This part holds a rear caster of a pallet robot in an opening of its cast chassis. Take the swivel axis as datum. Four chassis bosses with M8 threads stand at the corners of a 118 mm square, level with the top of the caster, round an opening of 139 mm, whose rim is 2 mm lower than the bosses. The caster's 90 mm square flange comes up from below and has holes for M8 screws on a 72 mm square; nobody can reach a nut from above once the robot is built. The caster pushes up with about 4 kN. Dirt thrown up in the opening should stay out of the electrics. A battery case begins 80 mm from the axis on one side. Yearly need: 3,000.

I need a flat bridge from the inner square of screws to the outer one, with threads in it for the caster. That is a laser-cut plate of S355, drilled and tapped afterwards.

It is 144 mm square with 13 mm corners. That covers the 139 mm opening and stays 8 mm from the battery case. But the plate lies on the bosses, and the 2 mm slit above the rim would let fine dirt through. A ring of soft closed-cell foam, 4 mm thick and 4 mm wide, closes it. It is glued on the rim, flush with the opening, before the plate goes on, which squeezes it to 2 mm. The rim is left as cast; where it lies 1 mm too low, the foam is still squeezed to 3 mm. At the middle of each side the plate covers only the inner 2.5 mm of the ring, so the plate is centred on the opening before its screws are tightened. The model below is of the plate alone. Four 10 mm holes take the M8 screws into the bosses with some play for the casting.

The thickness is 9.53 mm, and the thread sets it: an M8 screw gets more than its own diameter of steel. Bending is mild. Half the load on the 23 mm between the two rows of screws makes 46 Nm, and across the tapped holes that is about 24 MPa. At half the thickness the stress would still pass, but only four turns of thread would hold each screw.

The model, in build123d:

```python
"""Caster plate. The foam ring that seals it is glued on the chassis, and isn't drawn here."""

from build123d import *

CASTER_HOLES = 72
CASTER_BOSSES = 118
HEAVY = 9.53
CUT = Mode.SUBTRACT
SIDES = (-1, 1)


def corners(dx, dy, centre=(0, 0)):
    return [(centre[0] + i * dx / 2, centre[1] + j * dy / 2) for i in SIDES for j in SIDES]


def discs(d, points=((0, 0),)):
    with BuildSketch() as sketch:
        with Locations(*points):
            Circle(d / 2)
    return sketch.sketch


def rects(w, h, r=0, points=((0, 0),)):
    with BuildSketch() as sketch:
        with Locations(*points):
            RectangleRounded(w, h, r) if r else Rectangle(w, h)
    return sketch.sketch


def pad(sketch, start, end, taper=0, mode=Mode.ADD, on=Plane.XY):
    """Extrudes a sketch from one level of a plane to another; with taper it narrows on the way."""
    base, solids = on.offset(start), []
    way = base.z_dir * (1 if end > start else -1)
    for face in (base * sketch).faces():
        solid = Solid.extrude(face, way * abs(end - start))
        if taper:
            walls = [f for f in solid.faces() if abs(f.normal_at().dot(way)) < 0.5]
            solid = solid.draft(walls, Plane(base.origin, z_dir=way), taper)
        solids.append(solid)
    add(solids, mode=mode)


def holes(d, points, start, end, on=Plane.XY):
    pad(discs(d, points), start, end, mode=CUT, on=on)


with BuildPart() as part:
    pad(rects(CASTER_BOSSES + 26, CASTER_BOSSES + 26, 13), 0, HEAVY)
    holes(10, corners(CASTER_BOSSES, CASTER_BOSSES), 0, HEAVY)
    holes(8, corners(CASTER_HOLES, CASTER_HOLES), 0, HEAVY)

result = part.part
```
